Insulate the coils of a 400 V servomotor from the iron of their slots. Each motor has twelve slots, so we use 36,000 pieces a year.

In section, with x outward from the motor's axis and y across the slot, the slot's corners lie at (27.0, ±1.5) at its mouth, (26.5, ±3.5), (38.1, ±6.6) and (39.9, 0). All but the two at the mouth are rounded 0.5. The core is 70 mm long, and a plastic cap at each end continues the slot for 3 mm.

The piece slides in from one end before winding. A needle then lays wire through the mouth and needs 2.2 mm clear. Afterwards a wedge closes the mouth from inside, and must be able to lap the piece's edges. Every millimetre of thickness is lost to copper. The winding reaches about 131 °C.

Paper takes the least room from the copper. Aramid paper 0.3 mm thick stands well over 131 °C and is tough enough to be creased and pushed into a slot. It is cut flat on a steel-rule die and creased hot.

The fold follows the slot's walls. Its outer corners are rounded 0.6 against the slot's 0.5, so they don't ride on the iron. At the mouth both edges turn inward as 2.4 mm lips behind the teeth's tips. They reach about 0.35 mm past the iron at y = 1.5, so the wire never touches a punched edge as it goes in. About 2.3 mm stays open between them for the needle, and the wedge later lies on the lips.

The liner is 76 mm long: the core, and 3 mm into the cap at each end. So there is no bare iron at the slot's ends, where the wire bends and presses hardest.

The part in FreeCAD (millimetres):

```python
"""Slot liner."""

from math import atan2, cos, degrees, hypot, radians, sin

import FreeCAD as App
import Part
from FreeCAD import Vector

STACK = 70
SLOTS = 12
TOOTH_W = 7
TOOTH_TIP = 26.5
SLOT_FLOOR = 38.5
HALF_SLOT = 180 / SLOTS
LINER_T, LINER_R, LINER_LIP, LINER_PROUD = 0.3, 0.3, 2.4, 3
LINER_L = STACK + 2 * LINER_PROUD


def polar(r, angle):
    return r * cos(radians(angle)), r * sin(radians(angle))


def turned(point, angle):
    return polar(hypot(*point), degrees(atan2(point[1], point[0])) + angle)


SLOT_TIP, SLOT_ROOT = (turned((u, -TOOTH_W / 2), HALF_SLOT) for u in (TOOTH_TIP, SLOT_FLOOR))
SLOT_APEX = (SLOT_FLOOR / cos(radians(HALF_SLOT)), 0)
LINER_EDGE = turned((TOOTH_TIP, -TOOTH_W / 2 - LINER_LIP), HALF_SLOT)


def both_sides(half):
    return [*half, *[(x, -y) for x, y in half[::-1] if y]]


LINER_PATH = both_sides([LINER_EDGE, SLOT_TIP, SLOT_ROOT, SLOT_APEX])


def right_normal(a, b):
    d = (b - a).normalize()
    return Vector(d.y, -d.x, 0)


def rounded(path, radius, inset=0):
    """Lines and arcs along a path of right turns, set in to its right."""
    points = [Vector(x, y, 0) for x, y in path]
    normals = [right_normal(a, b) for a, b in zip(points, points[1:])]
    r = radius - inset
    curves = []
    start = points[0] + normals[0] * inset
    for point, n1, n2 in zip(points[1:-1], normals, normals[1:]):
        centre = point + (n1 + n2) * (radius / (1 + n1.dot(n2)))
        first = centre - n1 * r
        middle = centre - (n1 + n2).normalize() * r
        last = centre - n2 * r
        curves += [Part.LineSegment(start, first), Part.Arc(first, middle, last)]
        start = last
    curves.append(Part.LineSegment(start, points[-1] + normals[-1] * inset))
    return curves


outer = rounded(LINER_PATH, LINER_R + LINER_T)
inner = rounded(LINER_PATH, LINER_R + LINER_T, LINER_T)
first_end = Part.LineSegment(inner[0].StartPoint, outer[0].StartPoint)
last_end = Part.LineSegment(outer[-1].EndPoint, inner[-1].EndPoint)
outline = [*outer, last_end, *inner[::-1], first_end]
profile = Part.Face(Part.Wire([curve.toShape() for curve in outline]))
liner = profile.extrude(Vector(0, 0, LINER_L))

result = liner
Part.show(result)
```
